- The fixed ring of a no-back clutch: rollers wedge in it and keep a prosthetic finger closed when its motor is off.
- Datum: the clutch's axis, with z = 0 on the drive's mounting plate.
- It fits between two 22 mm caps whose faces are at z = 5.5 and 12.5. Each centres it with a 15.96 mm spigot, 0.5 mm high.
- Three M1.6 screws at 30, 150 and 270 degrees pass from cap to cap, on a radius of 9.55 mm. Three 1.5 mm spring pins at 90, 210 and 330 degrees take the torque.
- Rollers: 3 mm across and 4 mm long, with centres 6.5 mm from the axis. Two wedge at a time, at a 9-degree angle.
- Held torque: 0.61 N m. Light oil.
- Make 20 a year, with a running surface that doesn't dent.

Torque reaches the ring only through two wedged rollers. Each presses on the bore with 611 / (2 x 8 x tan 4.5°) = 485 N. On the roller's length that is about 1,600 MPa of contact pressure, which would dent soft steel. O1 tool steel is therefore hardened, and the bore is ground where the rollers run.

The rollers' path gives the 16 mm bore, and the same bore seats both spigots. The ring is 7 mm long, from cap to cap. Its wall is 1.5 mm. Six round lugs, 22 mm over all, add metal only where screws and pins pass. Their roots have 1.6 mm radii, which suit the cutter and ease the stress.

Screw holes are 1.8 mm, with clearance. Pin holes are 1.5 mm, so the pins share the torque: 611 / (3 x 9.55) = 21 N each.

CAD program (CadQuery, mm):

```python
"""Clutch ring."""

import cadquery as cq

CLEAR = {1.6: 1.8, 2: 2.4, 2.5: 2.9, 3: 3.4}  # clearance holes

RING_Z = (5.5, 12.5)
RING_D = 19
RING_BORE = 16
LUG_R, LUG_D = 9.55, 2.9
CLUTCH_SCREWS, CLUTCH_PINS = (30, 150, 270), (90, 210, 330)
CLUTCH_PIN = (1.5, 8, 3.5)  # diameter, length, depth in the cap

height = RING_Z[1] - RING_Z[0]

# Disc with six lugs, blended into the rim
ring = (
    cq.Workplane("XY", origin=(0, 0, RING_Z[0]))
    .circle(RING_D / 2)
    .extrude(height)
    .polarArray(LUG_R, CLUTCH_SCREWS[0], 360, 6)
    .circle(LUG_D / 2)
    .extrude(height)
    .edges("|Z")
    .fillet(1.6)
)

# Bore, chamfered at both ends
ring = (
    ring.moveTo(0, 0)
    .circle(RING_BORE / 2)
    .cutThruAll()
    .edges("%CIRCLE")
    .filter(lambda e: abs(e.radius() - RING_BORE / 2) < 0.01)
    .chamfer(0.2)
)

# Screw and pin holes through the lugs
for d, angles in ((CLEAR[1.6], CLUTCH_SCREWS), (CLUTCH_PIN[0], CLUTCH_PINS)):
    ring = ring.polarArray(LUG_R, angles[0], 360, len(angles)).circle(d / 2).cutThruAll()

result = ring
```
